Six free wheels guide the rubber tracks of an indoor robot, 18,000 a year. Each turns on a fixed 4-40 screw (2.845 mm, threaded up to its head) sticking out from a clamping nut; distances are from that nut's outer face.

- Screw head: underside at 14.7, 5.5 across, 2 high. It must not stand out where fingers or furniture catch it.
- Track middle at 14.2. Inside the belt, shoulders 1.2 high stand 7 apart and lugs 2.4 high stand 12.2 apart.
- Four of the axles are 13.95 above the floor, and the front two sit higher; track and tread take 2.8 under the wheel, and the belt beds in by 0.1.
- The track mustn't tip sideways when it skids in turns.
- Load 12 N, briefly 33 N, at about 70 rpm, without lubrication.

The axle height less the track leaves a radius of 11.25 mm, so the running band is 22.5 mm across. At 18,000 a year moulding is the obvious route, and the material is acetal.

The band is 6.4 mm wide and runs between the shoulders with 0.3 mm a side. Next to it the rim drops to 20 mm, where the shoulders just rest on it and stop the track tipping. The rim is 11.4 mm wide, between lugs 12.2 mm apart.

A long hub reaches back to the nut, so no spacer is needed. It makes the bore 14.5 mm long, with 0.2 mm of end play. But the belt pulls at the track's middle, only 0.4 mm from the bore's outer end, so the screw bears on about 3 × 0.4 = 1.2 mm there. Pressure is 12 / (1.2 × 2.85) = 3.5 MPa, briefly 9.6 MPa, and more on the crests of the thread. ABS keeps its size well, but is too poor a bearing for that: dry on steel it wears many times faster than acetal, and the wheel would come to wobble. Acetal shrinks by about 2%, so the mould is cut that much larger, and the model below has the finished sizes. Should the shrinkage turn out 0.3% off, the bore's length changes by 0.04 mm, which the end play takes. The bore is 3.05 mm at its waist and opens by 0.6° toward both ends, to release the core pins. The head sinks into a 6 mm well. Three ribs stiffen the 1.5 mm web on the hub side.

The part in CadQuery (millimetres):

```python
"""Road wheel in acetal, at its finished size; the mould is cut about 2% larger for shrinkage. Z points outward along the axle from the middle of the track, which is 14.2 from the nut's outer face."""

from math import radians, tan
import cadquery as cq

DRAFT = 1
CASE_DRAFT = 0.6
WHEEL_D, WHEEL_RIM_D = 22.5, 20
RIM_W, BAND_W, WHEEL_WALL = 11.4, 6.4, 1.5
HUB_L, HUB_D, HUB_END_D, WHEEL_BORE = 8.4, 7, 6.3, 3.05
BOSS_D, BOSS_H, HEAD_WELL_D, HEAD_SEAT = 8.6, 5, 6, 0.4
WHEEL_RIBS, WHEEL_RIB_T, WHEEL_RIB_H = 3, 1, 3.5
HUB_END = -RIM_W / 2 - HUB_L
BORE_WAIST = (HUB_END + HEAD_SEAT) / 2


def lean(height, angle=DRAFT):
    return abs(height) * tan(radians(angle))


def outline(points):
    """A sketch through (x, y) corners; a third number rounds that corner."""
    corners = [p[:2] for p in points]
    sketch = cq.Sketch().polygon([*corners, corners[0]])
    for x, y, r in (p for p in points if len(p) == 3):
        sketch = sketch.reset().vertices(cq.selectors.NearestToPointSelector((x, y, 0))).fillet(r)
    return sketch.reset()


def rim_profile(band_d, rim_d, band_w, rim_w, wall, web):
    """Half section of a rim with its raised band, from the web's back round to the web's front, drafted away from Z = 0."""
    band, rim, inner = band_d / 2, rim_d / 2, rim_d / 2 - wall
    half = [(band - lean(band_w / 2), band_w / 2, 0.3), (rim, band_w / 2), (rim - lean((rim_w - band_w) / 2), rim_w / 2, 0.4), (inner + lean(rim_w / 2), rim_w / 2, 0.3)]
    back = [(p[0], -p[1], *p[2:]) for p in reversed(half)]
    return [(inner, web[0], 0.4), *back, (band, 0), *half, (inner, web[1], 0.4)]


def free_wheel(band_d, rim_d):
    web, mouth = WHEEL_WALL / 2, WHEEL_BORE / 2 + lean(HEAD_SEAT - BORE_WAIST, CASE_DRAFT)
    return outline([(mouth, HEAD_SEAT), (WHEEL_BORE / 2, BORE_WAIST), (mouth, HUB_END + 0.3), (mouth + 0.3, HUB_END), (HUB_END_D / 2, HUB_END), (HUB_D / 2, -web, 0.4),
                    *rim_profile(band_d, rim_d, BAND_W, RIM_W, WHEEL_WALL, (-web, web)),
                    (BOSS_D / 2 + lean(BOSS_H), web, 0.4), (BOSS_D / 2, BOSS_H, 0.3), (HEAD_WELL_D / 2 + lean(BOSS_H), BOSS_H, 0.3), (HEAD_WELL_D / 2, HEAD_SEAT)])


profile = free_wheel(WHEEL_D, WHEEL_RIM_D)
inner, outer = HUB_END_D / 2 - 0.5, WHEEL_RIM_D / 2 - WHEEL_WALL / 2
wheel = cq.Workplane("XZ").placeSketch(profile).revolve(360, (0, 0, 0), (0, 1, 0))
ribs = (
    cq.Workplane("XY")
    .workplane(offset=-WHEEL_WALL / 2 - WHEEL_RIB_H)
    .polarArray((inner + outer) / 2, 60, 360, WHEEL_RIBS)
    .rect(outer - inner, WHEEL_RIB_T)
    .extrude(WHEEL_RIB_H + 0.3, taper=-DRAFT)
)

result = wheel.union(ribs)
```
